- Outer wall of a curved, hollow gripping finger on an underwater grab.
- Side plates: 135 mm deep, 7.9 mm thick, 64.1 mm apart inside. An inner wall closes the opposite edge.
- Outer line of the sides, from the hinge down: it starts 67.5 mm from the hinge axis, then runs 79° at 822.5 mm radius, 10 mm straight, 29° at 217.5 mm radius and 205 mm straight, to a solid tip. Over the first 70 mm or so the sides stand above this line, as a boss of 80 mm radius round the hinge axis.
- A hub of 116 mm diameter sits on the hinge axis.
- Worst load: 57 kN at the tip, which bends the finger with 36 kN m where the lower cross tube passes through.
- That tube's hole in the sides is centred 13 mm outside their middle line. It is 67 mm wide in half of the fingers, which have doublers there, 4.8 mm thick and 52 mm wide, inside both walls. It is 83 mm wide in the other half, which have none.
- Works in seawater and sediment.
- 48 a year.

This wall is a flange: it works in tension or compression as the finger bends. A strip between the side plates, flush with their edges except at the hinge boss, where it lies up to 12.5 mm below them, gives the box its full 135 mm depth, and both seams can be welded from outside.

I cut it from 7.9 mm S690QL by laser, 64.1 mm wide and about 1.45 m long, and roll it to the sides' outer line. At 48 a year the rolls need no special tool, but this steel springs back about twice as far as S355 and is rolled tighter to allow for it. The seams take a low-hydrogen wire of matching strength, and no more heat than the steelmaker allows, or they soften.

With an inner wall of the same thickness, the box has a section modulus of about 109,000 mm³. Then 36 kN m gives 330 MPa without the tube's hole, which S355 would bear with its yield of 355 MPa. Across the 67 mm hole the doublers hold it to about 315 MPa. Across the 83 mm hole, without doublers, only about 81,000 mm³ are left, and this wall sees about 445 MPa if the welded-in tube is not counted: in S355 the finger would bend for good. So this wall is S690QL, which yields at 690 MPa, and it is so in all 48 fingers, lest strips of two steels be mixed up. The side plates' outer edges see the same 445 MPa, and in S355 they would still yield: I ask their designer for S690QL of the same 7.9 mm in the 24 fingers with the 83 mm hole. The inner wall of these fingers sees about 335 MPa and can stay S355. The other fingers' doublers don't fit here: on this wall they would leave only 0.5 mm to the tube, less than plate and rolling vary by.

The thickness also fits the hinge: the strip's inner face lies 59.6 mm from the axis and clears the hub by 1.6 mm.

CAD program (OpenSCAD, mm):

```openscad
// Tine back, of S690QL: S355 would yield across the 83 mm hole of the lower cross tube.

$fn = 720;

T8 = 7.94;
TINE_W = 80;
TINE_DEPTH = 135;
TINE_R = 755; // the long arc of the middle line
TINE_FROM = 83;
TINE_TO = 4;
KNEE_FLAT = 10;
KNEE_R = 150;
SHIN_ANGLE = -25;
SHIN_L = 205;

function polar(r, degrees, about = [0, 0]) = about + r * [cos(degrees), sin(degrees)];

ARC_AT = polar(-TINE_R, TINE_FROM);
KNEE_AT = polar(KNEE_FLAT, TINE_TO - 90, polar(TINE_R - KNEE_R, TINE_TO, ARC_AT));
TINE_INSIDE = TINE_W - 2 * T8;

function on_shin(out, along) =
    polar(along, SHIN_ANGLE - 90, polar(KNEE_R + out, SHIN_ANGLE, KNEE_AT));

function arc(about, r, from, to) =
    let (n = ceil(abs(to - from) / 360 * $fn))
    [for (i = [0 : n]) polar(r, from + (to - from) * i / n, about)];

function reversed(points) = [for (i = [len(points) - 1 : -1 : 0]) points[i]];

// A line that runs beside the tine's middle line: back, knee and shin.
function tine_line(out) = concat(
    arc(ARC_AT, TINE_R + out, TINE_FROM, TINE_TO),
    arc(KNEE_AT, KNEE_R + out, TINE_TO, SHIN_ANGLE),
    [on_shin(out, SHIN_L)]
);

// The strip between two lines that run beside the tine's middle line.
module tine_band(inner, outer) {
    polygon(concat(tine_line(inner), reversed(tine_line(outer))));
}

linear_extrude(height = TINE_INSIDE)
    tine_band(TINE_DEPTH / 2 - T8, TINE_DEPTH / 2);
```
